A small glass display must sit against its front ledge without rattling, and without a hard point on the glass, while the robot round it walks and falls over.

Datum: the middle of the display's back, which measures 60.3 x 42.7 mm. A plastic retainer behind it has two straight ribs, 54 mm long and 2.2 mm wide, parallel to the long sides and 18 mm above and below the middle. The ribs' own middle is 2.7 mm to one side. Between rib and glass there is a gap of 2.1 mm, which varies a little with the mouldings.

Design what fills the gap; one is needed at each rib. It has to stay in place on the display while the retainer is fitted. Dry rooms, 5 to 35 °C. Quantity: 20,000 a year.

A soft filler takes up the variation in the gap and spreads the rib's pressure, so this is a strip of adhesive foam, die cut from sheet.

At 3 mm free thickness it is pressed to 2.1 mm, 30 %. If the gap grows by a few tenths the foam still pushes.

The strip is 4 mm wide against the rib's 2.2, so it may be stuck on 0.9 mm out of place and still lie under the whole rib. Centred 18 mm from the display's middle, its outer edge stays 1.35 mm inside the glass. It is 54 mm long. Stuck on in line with the offset rib, it covers all of that, and its end stays 0.45 mm inside the glass. Centred on the display, it would still cover 51 mm of the rib. The corners are rounded to 1 mm.

The part in build123d (millimetres):

```python
"""Display pad at its free thickness, drawn about its own middle. Its adhesive face, at z = 3, goes on the display's back, 18 mm above or below the middle of that and 2.7 mm to one side, in line with the rib."""

import math
from build123d import *

DISPLAY_PAD = (54, 4, 3)


def outline(corners, inset=0.0):
    """A polygon of (x, y, radius) with its corners rounded, drawn in by inset."""
    area = sum(a[0] * b[1] - b[0] * a[1] for a, b in zip(corners, corners[1:] + corners[:1]))
    corners = corners if area > 0 else corners[::-1]
    bends = []
    for before, here, after in zip(corners[-1:] + corners[:-1], corners, corners[1:] + corners[:1]):
        at = Vector(*here[:2])
        come, go = (at - Vector(*before[:2])).normalized(), (Vector(*after[:2]) - at).normalized()
        turn = math.atan2(come.cross(go).Z, come.dot(go))
        left = Vector(0, 0, 1).cross(come + go).normalized()
        at += left * (inset / math.cos(turn / 2))
        radius = max(here[2] - math.copysign(1, turn) * inset, 0.4) if here[2] else 0
        run = radius * math.tan(abs(turn) / 2)
        bends.append((at - come * run, at + left * math.copysign(radius / math.cos(turn / 2) - radius, turn), at + go * run))
    edges = []
    for bend, following in zip(bends, bends[1:] + bends[:1]):
        if (bend[2] - bend[0]).length > 1e-6:
            edges.append(Edge.make_three_point_arc(*bend))
        if (following[0] - bend[2]).length > 1e-6:
            edges.append(Edge.make_line(bend[2], following[0]))
    return Face(Wire(edges))


def oblong(x0, x1, y0, y1, radius=0.0, inset=0.0):
    return outline([(x0, y0, radius), (x1, y0, radius), (x1, y1, radius), (x0, y1, radius)], inset)


def centred(size, y=0.0, radius=0.0, inset=0.0):
    return oblong(-size[0] / 2, size[0] / 2, y - size[1] / 2, y + size[1] / 2, radius, inset)


with BuildPart() as pad:
    extrude(centred(DISPLAY_PAD, radius=1), DISPLAY_PAD[2])

result = pad.part
```
